- Takes the motion from a motor's worm and passes it down to a spur wheel, in a car's flap drive.
- Datum: the lower of two bosses, 14.4 mm apart, on a fixed, ground 2 mm pin.
- Brass worm: single start, module 0.4, pitch diameter 5.5 mm, axis 9.75 mm from the pin at height 12.6. Its groove is 0.14 mm wider than half the lead.
- Spur wheel: 23 teeth, module 0.7, glass-filled, shifted by −0.35 module and slimmed by 0.15, 10.85 mm from the pin, height 0 to 4.6. Its teeth taper upward by 0.5°.
- Above that wheel stands a pinion 8.6 mm across, up to height 10.6.
- Ratio to the worm 35, to the spur wheel 23/8.
- Torque 76 mNm with the flap blocked; greased; up to 85 °C.
- 600,000 a year.

The pinion is the critical end. It has 8 teeth and a 2.8 mm pitch radius, so it carries 76/2.8 = 27 N. Over 4.6 mm of face, with a form factor of 0.3, that is 28 MPa. Acetal bears about 33 MPa at 85 °C and slides well on a brass worm, so one moulding can serve both meshes.

I shift the pinion by +0.35 module and thicken its teeth by 0.15. That reduces undercut and leaves 1.1 mm between tooth root and bore. Its teeth taper downward by 0.5°, against the mate's taper.

The 35-tooth disc starts at height 11, which clears the neighbouring pinion by 0.4 mm. It is 3.2 mm thick, centred on the worm, and hollowed to a 1.5 mm web. A 7.8 mm neck joins the two gears. The worm teeth are straight, so the mould needs no unscrewing core, at the price of a smaller contact patch.

The model, in FreeCAD:

```python
"""Worm wheel."""

from math import acos, cos, pi, radians, sin, sqrt, tan

import FreeCAD as App
import Part
from FreeCAD import Vector

DRAFT = 0.7
PLAY = 0.1
ROOT_R = 0.5  # inside corners of mouldings
WALL = 1.5
FINE = 0.4
MEDIUM = 0.7
WORM_WHEEL_TEETH = 35
PINION_1_TEETH = 8
SHIFT = 0.35
STOUT_WORM = 0.15
STOUT_1 = 0.15
BACKLASH = 0.1
TOOTH_ROOT_R = 0.38
TOOTH_DRAFT = 0.5  # opposite ways in each mesh, so that the flanks lie parallel
AXLE_D = 2
GEAR_Z = 4.4
GEAR_TOP = 18.6
PINION_1_H = 5
WORM_WHEEL_H = 3.2
GEAR_HUB_D = 5
NECK_D = 7.8
WORM_WHEEL_RIM = 10.2


def lean(height, angle=DRAFT):
    """How far a drafted face moves over this height."""
    return height * tan(radians(angle))


def tooth(m, z, shift, root, tip, stout=0, inset=0):
    """One side of a tooth on +x, 20 degrees pressure angle; its flank is an arc through the involute.

    The points run from root to tip as complex numbers, with the outline moved inwards by the inset.
    """
    alpha = radians(20)
    base = m * z / 2 * cos(alpha)

    def flank(r):
        roll = acos(min(base / r, 1))
        half = (pi / 2 + 2 * shift * tan(alpha) + stout - BACKLASH / 2) / z + tan(alpha) - alpha - tan(roll) + roll
        return r * complex(cos(half), sin(half))

    start = max(base, root + m / 2)
    low, middle, high = [flank(r) for r in (start, (start + tip) / 2, tip)]
    side = low / start  # direction of the straight part below the flank

    # Circle of the flank
    w = (high - low) / (middle - low)
    centre = low + (middle - low) * (w - abs(w) ** 2) / (2j * w.imag)
    radius = abs(low - centre) - inset

    # Ends and middle of the flank
    c = centre / side
    foot = complex(c.real + sqrt(radius**2 - (c.imag + inset) ** 2), -inset) * side
    x = high.real - inset
    end = complex(x, centre.imag + sqrt(radius**2 - (x - centre.real) ** 2))
    out = (foot + end) / 2 - centre
    crest = centre + radius * out / abs(out)

    # Fillet between the straight part and the root circle
    r = TOOTH_ROOT_R * m
    f = complex(sqrt((root + r) ** 2 - r**2), r) * side
    to_line, to_root = 1j * side, f / abs(f)
    between = (to_line + to_root) / abs(to_line + to_root)
    fillet = [f - (r + inset) * way for way in (to_root, between, to_line)]

    return fillet + [foot, crest, end]


def gear(m, z, shift=0, stout=0, height=0, inset=0):
    """The outline of a gear at this height."""
    root, tip = m * (z / 2 + shift - 1.25), m * (z / 2 + shift + 1)
    left = tooth(m, z, shift, root, tip, stout, inset)
    right = [p.conjugate() for p in left]

    def turned(p, teeth):
        angle = 2 * pi * teeth / z
        q = p * complex(cos(angle), sin(angle))
        return Vector(q.real, q.imag, height)

    outline = []
    for i in range(z):
        a = [turned(p, i) for p in right]
        b = [turned(p, i) for p in left]
        outline += [
            Part.Arc(turned(left[0], i - 1), turned(complex(root - inset, 0), i - 0.5), a[0]),
            Part.Arc(a[0], a[1], a[2]),
            Part.LineSegment(a[2], a[3]),
            Part.Arc(a[3], a[4], a[5]),
            Part.LineSegment(a[5], b[5]),
            Part.Arc(b[5], b[4], b[3]),
            Part.LineSegment(b[3], b[2]),
            Part.Arc(b[2], b[1], b[0]),
        ]
    return Part.Wire([curve.toShape() for curve in outline])


def drafted_gear(m, z, shift, stout, z0, z1):
    """Teeth that narrow from z0 to z1, and have their thickness half way."""
    move = lean(abs(z1 - z0), TOOTH_DRAFT)
    wide = gear(m, z, shift, stout + move / m, z0)
    narrow = gear(m, z, shift, stout + move / m, z1, move)
    return Part.makeLoft([narrow, wide], True, True)


def recess(rim_d, hub_d, z0, z1):
    """The hollow between a wheel's rim and its hub, which leaves a web of one wall."""
    floor = z0 + WALL
    depth = z1 - floor
    base = Vector(0, 0, floor)
    rim = Part.makeCone(rim_d / 2 - lean(depth), rim_d / 2, depth, base)
    hub = Part.makeCone(hub_d / 2 - lean(WALL), hub_d / 2 - lean(z1 - z0), depth, base)
    ring = rim.cut(hub)
    corners = [
        e
        for e in ring.Edges
        if isinstance(e.Curve, Part.Circle) and abs(e.Curve.Center.z - floor) < 1e-6
    ]
    return ring.makeFillet(ROOT_R, corners)


# Worm wheel above its pinion
top = GEAR_TOP - GEAR_Z
wheel = top - WORM_WHEEL_H

neck = Part.makeCone(
    NECK_D / 2 - lean(wheel - PINION_1_H),
    NECK_D / 2,
    wheel - PINION_1_H,
    Vector(0, 0, PINION_1_H),
)

result = (
    Part.Face(gear(FINE, WORM_WHEEL_TEETH, 0, STOUT_WORM, wheel))
    .extrude(Vector(0, 0, WORM_WHEEL_H))
    .cut(recess(WORM_WHEEL_RIM, GEAR_HUB_D, wheel, top))
    .fuse(neck)
    .fuse(drafted_gear(MEDIUM, PINION_1_TEETH, SHIFT, STOUT_1, PINION_1_H, 0))
    .cut(Part.makeCylinder((AXLE_D + PLAY) / 2, top))
)
Part.show(result)
```
